Two clear covers close the front of the saw's wet chamber. They slide sideways past each other, 360 mm each, and their feet need a track. A hand should move a cover with under 30 N.

Datum: z up from the ledge that the track stands on, y back from the sill's rear edge. The sill's top is at z 22 and the chamber's sides are 759 mm apart.

- Both covers are 5 mm polycarbonate and stand at z 11. The outer one lies at y 6 to 11, the inner at y 26 to 31.
- Each has a 3 mm bead on the side facing the other cover, from z 12 to 17.
- Two steel keepers, 14 wide and 2 thick, are screwed down between the covers every 110 mm, 0.5 mm above the beads.

Water and slurry run down the covers and must drain into the chamber behind. 120 saws a year.

Polycarbonate slides easily on acetal, and acetal hardly swells in water. The track is one bar, 758 × 36.5 × 21 mm, sawn and milled, since 120 a year don't justify a mould. It stops 0.5 mm short of the chamber's side at each end.

Two grooves, 8.6 mm wide and 10 deep, take cover plus bead with 0.3 mm on each side. The rib between them is cut down to z 17.5, so keepers screwed to it sit 0.5 mm above the beads and 1.5 mm below the track's top. At 8.4 mm wide it has room for eight M4 threads.

Six cross slots, 6 mm wide, lead from the front groove through the rear one and out at the back. They lie 3 mm deeper than the grooves, so both empty into the chamber. Four M4 threads in the underside hold the track from below, and no screw head lies in a groove.

CAD program (CadQuery, mm):

```python
"""Lower track."""

import cadquery as cq

BOTH = (-1, 1)
PITCH = {3: 0.5, 4: 0.7, 5: 0.8, 6: 1, 8: 1.25, 10: 1.5, 12: 1.75, 16: 2}
WIDTH = 810
SIDE = WIDTH / 2
SHEET, THICK_SHEET = 1.5, 2
SILL_Z = 922
CHEEK_W = 24
CHEEK_Y = 16
CHAMBER_X = SIDE - CHEEK_W - SHEET
TRAY_RIM = 900
TRACK_BACK, TRACK_WEEPS, WEEP_W, WEEP_Z = 53, (-280, -170, -60, 60, 170, 280), 6, 908
COVER_T = 5
COVER_FOOT = 911
GROOVE_PLAY = 0.3
OUTER_COVER, INNER_COVER = (22, 1070, 126, 1270), (42, 1068, 142, 1260)  # face y, knee z, ridge y, top z
BEAD_T = 3
BEAD_H = 5
BEAD_Z = COVER_FOOT + 1
KEEPER_W = 14
KEEPER_HOLES = (35, 145, 255, 365)
KEEPER_Y, KEEPER_Z = (OUTER_COVER[0] + COVER_T + INNER_COVER[0]) / 2, BEAD_Z + BEAD_H + 0.5

LOWER_TRACK = (0, CHEEK_Y, TRAY_RIM)


def span(size, middle=0):
    return middle - size / 2, middle + size / 2


def block(xs, ys, zs):
    return cq.Workplane("XY", origin=(xs[0], ys[0], zs[0])).box(
        xs[1] - xs[0], ys[1] - ys[0], zs[1] - zs[0], centered=False
    )


def bores(zs, d, spots):
    return cq.Workplane("XY", origin=(0, 0, zs[0])).pushPoints(spots).circle(d / 2).extrude(zs[1] - zs[0])


def tap_depth(d, length, grip):
    return length - grip + 3 * PITCH[d]


def about(built, datum):
    """A piece that is laid out on the cabinet's sizes, with its own datum as origin."""
    return built.translate(tuple(-v for v in datum))


track = block(span(2 * CHAMBER_X - 1), (CHEEK_Y + 0.5, TRACK_BACK), (TRAY_RIM, SILL_Z - 1))
for face in (OUTER_COVER[0], INNER_COVER[0] - BEAD_T):
    track = track.cut(
        block(span(WIDTH), (face - GROOVE_PLAY, face + COVER_T + BEAD_T + GROOVE_PLAY), (COVER_FOOT, SILL_Z))
    )
track = track.cut(block(span(WIDTH), span(KEEPER_W, KEEPER_Y), (KEEPER_Z, SILL_Z)))
for x in TRACK_WEEPS:  # both grooves drain into the tray
    track = track.cut(block(span(WEEP_W, x), (OUTER_COVER[0] + COVER_T / 2, TRACK_BACK), (WEEP_Z, SILL_Z)))
track = track.cut(bores((WEEP_Z, SILL_Z), WEEP_W, [(x, OUTER_COVER[0] + COVER_T / 2) for x in TRACK_WEEPS]))

# M4x10 screws from below, M4x12 keeper screws from above
track = track.cut(
    bores((TRAY_RIM, TRAY_RIM + tap_depth(4, 10, SHEET)), 4, [(x, KEEPER_Y) for x in (-330, -110, 110, 330)])
)
track = track.cut(
    bores(
        (KEEPER_Z - tap_depth(4, 12, THICK_SHEET), KEEPER_Z),
        4,
        [(s * x, KEEPER_Y) for s in BOTH for x in KEEPER_HOLES],
    )
)

result = about(track, LOWER_TRACK)
```
